A control box stands on a plate at the top of a round post. The plate reaches further out on one side, and that overhang needs stiffening from below.

The post is 60 mm in diameter. The plate is 6.35 mm thick and 110 mm wide, and runs 48 mm past the post's wall. M6 screws come through it 44 mm to each side of the centre line; stay clear of them. The box weighs about 7 kg, with its centre 70 mm out from the post's axis. Somebody will slap the emergency stop with 250 N, 107 mm above the plate, and that pushes toward the overhang. Together this makes about 32 N m.

Operators walk past, so no sharp corner may point at them. 24 a year.

The plate could carry 32 N m by itself, at about 43 MPa where it leaves the post. What it lacks is a long hold on the post: all the bending would go through the weld at the tube's end. An upright gusset on the centre line spreads it down the post's wall.

It is 46 mm wide, 2 mm short of the plate's edge, and 90 mm high at the post, so the moment becomes a couple of roughly 360 N over that height. In the middle of the plate it is well clear of the screws.

The outer edge drops from the plate, turns in a curve of 45 mm radius and slants in to the post, which leaves no sharp corner facing the passer-by. It is laser cut from 6.35 mm mild steel, as thick as the plate it meets, welded along the post and the plate, and painted with the post.

The part in CadQuery (millimetres):

```python
"""Post brace. x from the post, y from the head."""

import cadquery as cq

QUARTER = 6.35
POST_BRACE = (46, 90)  # under the head: width, height

w, h = POST_BRACE

result = (
    cq.Workplane("XY")
    .polyline([(0, 0), (0, -h), (w, -0.7 * h), (w, 0)])
    .close()
    .extrude(QUARTER)
    .edges("|Z and >X")
    .edges("<Y")
    .fillet(45)
)
```
